A mower's cutter motor sits in a cup that moves up and down through the chassis floor. Your part must close the gap round it to IP55. Heights are above the ground and radii from the cutter's axis.

The cup has 35 mm radius. Its underside moves between 44 and 79, and it doesn't turn. At the top your part is clamped under the chassis at 96, between radii 50.5 and 63, in a gap of 1.6 mm; six posts of 5.6 mm pass through on 57 mm radius, at ±40, ±100 and ±160 degrees. The clamping ring reaches down to about 84. At the bottom it is clamped under the cup, between radii 27.5 and 34, again in a gap of 1.6 mm.

Wet grass, grit and sunlight reach it, and the height is changed a few times a month. We make 20,000 mowers a year with one each.

The stroke is 35 mm in a space that shrinks to 17 mm, so a plain sleeve would bunch up. Three folds with a 1 mm wall lie flat there. Their developed length is about 101 mm, and at the lowest setting the straight distance is only 55 mm, so the rubber unfolds and isn't stretched.

The folds run between radii 36.5 and 49.5. That leaves 1.5 mm to the cup and 1 mm to the clamping ring. EPDM stands weather and water, and can be stripped off the mandrel that forms the folds.

Flange and lip are 1.6 mm thick, just as their gaps, so the clamps close on their stops. Each has a bead 1.4 mm wide and 0.4 mm high on its upper face. Only the beads are squeezed, which seals with little force. Six holes of 5.8 mm clear the posts.

The model, in build123d:

```python
"""Bellows. Closes the gap between tub and cup: its flange is clamped under the tub's roof, and its lip between cup and shield. Only their beads are squeezed."""

import math
from build123d import *

SMALL_BOSS = 6.2
CUT_HEIGHT = 55
CUP_RISE = 19
ROOF_Z = 96
BELLOWS_R, BELLOWS_FOLDS, BELLOWS_WALL, BELLOWS_LIP_R, BELLOWS_RIM, BELLOWS_SQUEEZE = (36.5, 49.5), 3, 1, (27.5, 34), 2, 0.4
BELLOWS_RING_R = (50.5, 63)
BELLOWS_SCREW_R = 57
BELLOWS_SCREWS = (40, 100, 160)
BELLOWS_BEAD_W = 1.4
BELLOWS_BEAD_IN = 1.5


def both(places):
    """Places (x, y, ...) of the right side, and those of the left."""
    return [(p[0], side * p[1], *p[2:]) for p in places for side in ((1, -1) if p[1] else (1,))]


def polar(radius, angle):
    return radius * math.cos(math.radians(angle)), radius * math.sin(math.radians(angle))


def outline(corners, z=0, grow=0, least=0.5):
    """A closed line through corners (x, y, radius), anticlockwise, set outward by grow."""
    points, ends = [Vector(x, y, z) for x, y, _ in corners], []
    for i, point in enumerate(points):
        a, b = (point - points[i - 1]).normalized(), (points[(i + 1) % len(points)] - point).normalized()
        turn = math.atan2(a.cross(b).Z, a.dot(b))
        out = Vector(a.Y + b.Y, -a.X - b.X).normalized()
        point += out * (grow / math.cos(turn / 2))
        radius = corners[i][2] and max(corners[i][2] + math.copysign(1, turn) * grow, min(least, corners[i][2]))
        run = radius * math.tan(abs(turn) / 2)
        ends.append((point - a * run, point - out * math.copysign(radius / math.cos(turn / 2) - radius, turn), point + b * run))
    edges = []
    for i, arc in enumerate(ends):
        if corners[i][2]:
            edges.append(Edge.make_three_point_arc(*arc))
        edges.append(Edge.make_line(arc[2], ends[(i + 1) % len(ends)][0]))
    return Wire(edges)


def bore(d, z0, z1, x=0, y=0):
    return Solid.make_cylinder(d / 2, abs(z1 - z0), Plane((x, y, min(z0, z1))))


def bellows_screws():
    return both([polar(BELLOWS_SCREW_R, angle) for angle in BELLOWS_SCREWS])


def bellows_rims():
    """The middles of the bellows' flange and of its lip."""
    half = (BELLOWS_RIM - BELLOWS_SQUEEZE) / 2
    return ROOF_Z - half, CUT_HEIGHT + CUP_RISE - half


def bellows_line(side):
    """Corners (r, z, radius) of its outside (side 1) or inside (-1), from the flange down to the lip."""
    (top, foot), half = bellows_rims(), BELLOWS_WALL / 2
    step, corners = (top - foot) / (2 * BELLOWS_FOLDS), []
    for i in range(2 * BELLOWS_FOLDS):
        out = 1 if i % 2 else -1
        r, radius = BELLOWS_R[i % 2] + (side - out) * half, step / 2 + side * out * half - 0.05
        corners += [(r, top - i * step + side * out * half, radius), (r, top - (i + 1) * step - side * out * half, radius)]
    return [(BELLOWS_RING_R[0] + 1, top - side * half, 0), *corners, (BELLOWS_LIP_R[1] - 1, foot - side * half, 0)]


(top, foot), rim, half = bellows_rims(), BELLOWS_RIM - BELLOWS_SQUEEZE, BELLOWS_BEAD_W / 2
with BuildPart() as bellows:
    with BuildSketch(Plane.XZ):
        add(Face(outline(bellows_line(-1) + bellows_line(1)[::-1])))
        for (inner, outer), z in ((BELLOWS_RING_R, top), (BELLOWS_LIP_R, foot)):
            with Locations(((inner + outer) / 2, z)):
                Rectangle(outer - inner, rim)
            with BuildLine(Plane.XY.shift_origin((inner + BELLOWS_BEAD_IN, z + rim / 2))):
                SagittaArc((-half, 0), (half, 0), BELLOWS_SQUEEZE)
                Line((half, 0), (-half, 0))
            make_face()
    revolve(axis=Axis.Z)
    add([bore(SMALL_BOSS - 0.4, top - 2, top + 2, x, y) for x, y in bellows_screws()], mode=Mode.SUBTRACT)

result = bellows.part
```
